The upper end of a 2.0 mm hardened steel axle in a servo must be held without play in a glass-filled nylon cover. At stall the axle pushes sideways there with 210 N; it doesn't turn. The cover offers a boss 5.6 mm across with a blind seat 2.3 mm deep, which can be moulded to whatever diameter suits. From the seat's floor, the axle ends 0.2 mm short and has a 0.3 mm chamfer. A gear on the axle runs against the underside of this support: at rest its face lies 2.6 mm below the seat's floor, and it needs 0.2 mm of end play. The cover is lowered over the axle blind. Annual quantity: 20,000.

Directly in nylon, a 2 mm axle with 210 N on it would work its hole oval. A brass bush spreads the load and gives the gear a face to run on.

The length is 2.4 mm, which leaves the gear its 0.2 mm. After the chamfers and the axle's short end, 1.6 mm really bears: 210 / (2.0 x 1.6) = 65 MPa on the brass. A bush 0.6 mm shorter would have 1.0 mm left and 105 MPa.

The outside is 3.53 mm, for a press of 0.03 in a 3.5 mm seat. That brings the nylon to about 30 MPa and leaves 1 mm of boss round it.

It is turned from free-cutting brass rod and reamed to 2.0 mm, so the axle stands snug. The mouth where the axle enters has a 0.3 mm lead-in, since nobody sees it go in; the other edges are only broken.

The part in FreeCAD (millimetres):

```python
"""Long bush. The axle enters at z = 0; the end at z = 2.4 stands against the seat's floor."""

import FreeCAD as App
import Part
from FreeCAD import Vector

LEAD_IN = 0.3
BREAK = 0.1
AXLE_D = 2.0
BUSH_D = 3.53
LONG_BUSH_L = 2.4


def half_section(points, y=0.0):
    """A section of (radius, z) points, to be revolved about the upright axis at y."""
    corners = [Vector(x, y, z) for x, z in points]
    return Part.Face(Part.makePolygon(corners + corners[:1]))


def chamfered(d, length, chamfer=BREAK):
    return [(d / 2 - chamfer, 0), (d / 2, chamfer), (d / 2, length - chamfer), (d / 2 - chamfer, length)]


length = LONG_BUSH_L

r = AXLE_D / 2
section = half_section(chamfered(BUSH_D, length) + [(r + BREAK, length), (r, length - BREAK), (r, LEAD_IN), (r + LEAD_IN, 0)])

result = section.revolve(Vector(0, 0, 0), Vector(0, 0, 1), 360)
Part.show(result)
```
